On top of a robot's head, an open box 166 mm wide with 2.5 mm walls and 28 mm rear corners needs a level lid, 79 mm from the screen frame to the rear edge. The lid carries, 42 mm ahead of the rear edge, an emergency stop button for a 16 mm hole at x 44 and an upward camera at x −44, with an 18 mm barrel 11 mm high on a 32 mm square board screwed at 26 mm pitch. Staff may strike the button with 150 N; the inside is free to 20 mm depth, and 1,200 lids are needed a year.

The blow on the button decides the underside. Across the box's 161 mm inner width, 150 N at x 44 bends the lid with 150 × 36.5 × 124.5 / 161 = 4.2 N m. A plain 2.5 mm plate would not stand that. So two ribs, 14 deep and 1.4 thick, run nearly wall to wall, 19 mm ahead of the button and behind it. With the plate between them, less the button's hole, they make about 160 mm³, or 27 MPa, against roughly 40 for ABS. The lid is injection moulded, and the ribs are drafted to release.

A lip 2.5 deep stands 0.5 mm inside the box's walls and locates the lid while it is bonded. The top edge is rounded by 2 mm.

The top is sunk by 0.5 mm around the button and the camera. From there the camera looks out through an 18.4 mm hole at the foot of a shallow cone, 51.5 mm across and 3.5 deep. This keeps the lens below the surface and leaves its view open to the sides. Two bosses under the cone take the board's screws.

The model, in FreeCAD:

```python
"""Lid of the open box, here called the pod. z = 0 is the pod's rim; the front is toward -y, and the rear edge lies at y = -28."""

import math
import FreeCAD as App
import Part
from FreeCAD import Vector

THIN = 2.5  # head, neck and small mouldings
SEAM = 0.4  # gap between two shells
DRAFT = 1
HEAD_AT, HEAD_TILT = (0, -180, 1109), 32
HEAD_SEAM = -18
POD_TOP, POD_CORNER, POD_FRONT = 1189, 28, -175
POD_ROWS = [(POD_TOP, 83, -28), (1171, 82, -29), (1108, 75, -113)]  # height, half width, y of the back
LID_X, LID_Y = 44, -70  # stop button and ceiling camera, either side of the middle
LID_EDGE = 2
LID_RIB = (157, 1.4, 14, 19)  # length, thickness, depth, distance from the stop button
FUNNEL_D, FUNNEL_DEPTH = 56, 4
LENS_D = 18
CAMERA_PITCH = 26
CAMERA_BARREL = 11
CAMERA_PILOT = 1.7
FAR = 1500


def sin(degrees):
    return math.sin(math.radians(degrees))


def cos(degrees):
    return math.cos(math.radians(degrees))


def tan(degrees):
    return math.tan(math.radians(degrees))


def block(x0, x1, y0, y1, z0, z1):
    return Part.makeBox(x1 - x0, y1 - y0, z1 - z0, Vector(x0, y0, z0))


def peg(d, z0, z1, draft=DRAFT):
    """A round boss or core pin on the z axis, d across at z0, that widens by its draft toward z1."""
    height = abs(z1 - z0)
    return Part.makeCone(d / 2, d / 2 + height * tan(draft), height, Vector(0, 0, z0), Vector(0, 0, z1 - z0))


def rectangle(width, depth, y, z):
    """A closed wire centred on (0, y, z)."""
    corners = [(-1, -1), (1, -1), (1, 1), (-1, 1), (-1, -1)]
    return Part.makePolygon([Vector(i * width / 2, y + j * depth / 2, z) for i, j in corners])


def rounded_rectangle(width, depth, radius, y, z):
    """A face centred on (0, y, z)."""
    dx, dy = width / 2 - radius, depth / 2 - radius
    arcs = [
        Part.makeCircle(radius, Vector(i * dx, y + j * dy, z), Vector(0, 0, 1), angle, angle + 90)
        for i, j, angle in ((1, 1, 0), (-1, 1, 90), (-1, -1, 180), (1, -1, 270))
    ]
    edges = []
    for n, arc in enumerate(arcs):
        following = arcs[(n + 1) % 4]
        edges += [arc, Part.makeLine(arc.Vertexes[-1].Point, following.Vertexes[0].Point)]
    return Part.Face(Part.Wire(edges))


def pod_outline(z, half, back, inset=0):
    return rounded_rectangle(
        2 * (half - inset), back - inset - POD_FRONT, POD_CORNER - inset, (back - inset + POD_FRONT) / 2, z
    )


def holes(d, places, z0=-FAR, z1=FAR):
    return [Part.makeCylinder(d / 2, z1 - z0, Vector(x, y, z0)) for x, y in places]


def camera_bosses(z0, z1):
    """Two bosses for a board camera whose board lies at z0."""
    boss = peg(4.8, z0, z1).cut(peg(CAMERA_PILOT, z0 + 6.5, z0 - 1, 0.25))
    return [boss.translated(Vector(s * CAMERA_PITCH / 2, 0, 0)) for s in (-1, 1)]


def funnel(inset):
    top = THIN - inset
    cone = Part.makeCone(LENS_D / 2 + 1, FUNNEL_D / 2, FUNNEL_DEPTH, Vector(0, 0, top - FUNNEL_DEPTH))
    return cone.fuse(Part.makeCylinder(FUNNEL_D / 2, 1, Vector(0, 0, top)))


seam = HEAD_AT[1] + ((POD_TOP - HEAD_AT[2]) * sin(HEAD_TILT) - HEAD_SEAM) / cos(HEAD_TILT) + THIN * tan(HEAD_TILT) + SEAM

lid = pod_outline(0, *POD_ROWS[0][1:]).extrude(Vector(0, 0, THIN))
lid = lid.makeFillet(LID_EDGE, [e for e in lid.Edges if e.CenterOfMass.z > THIN - 0.01])
lid = lid.cut(block(-200, 200, -300, seam, -10, 10))

# a lip that locates it in the pod
outer, inner = [
    pod_outline(-2.5, *POD_ROWS[0][1:], inset).extrude(Vector(0, 0, 2.5)) for inset in (THIN + 0.5, THIN + 2.1)
]
lip = outer.cut(inner).cut(block(-150, 150, seam - 288, seam + 12, -10, 10))
lid = lid.fuse(lip).removeSplitter()

# ribs that take a blow on the stop button to the pod's sides
length, thickness, depth, distance = LID_RIB
narrowing = 2 * depth * tan(0.5)
for s in (-1, 1):
    y = LID_Y + s * distance
    rib = Part.makeLoft(
        [rectangle(length - narrowing, thickness - narrowing, y, -depth), rectangle(length, thickness, y, 0)],
        True,
        True,
    )
    lid = lid.fuse(rib)
lid = lid.removeSplitter()

# the sunk field
field = rounded_rectangle(2 * POD_ROWS[0][1] - 14, FUNNEL_D + 12, POD_CORNER - 6, LID_Y + 1, THIN - 0.5)
lid = lid.cut(field.extrude(Vector(0, 0, 1)))

camera_at = Vector(-LID_X, LID_Y, 0)
lid = lid.fuse(funnel(THIN).translated(camera_at)).removeSplitter()
for boss in camera_bosses(THIN - FUNNEL_DEPTH - CAMERA_BARREL, -FUNNEL_DEPTH + 1.5):
    lid = lid.fuse(boss.translated(camera_at))
lid = lid.cut(funnel(0).translated(camera_at))
for hole in holes(LENS_D + 0.4, [(-LID_X, LID_Y)]) + holes(16.2, [(LID_X, LID_Y)]):
    lid = lid.cut(hole)

result = lid.removeSplitter()
Part.show(result)
```
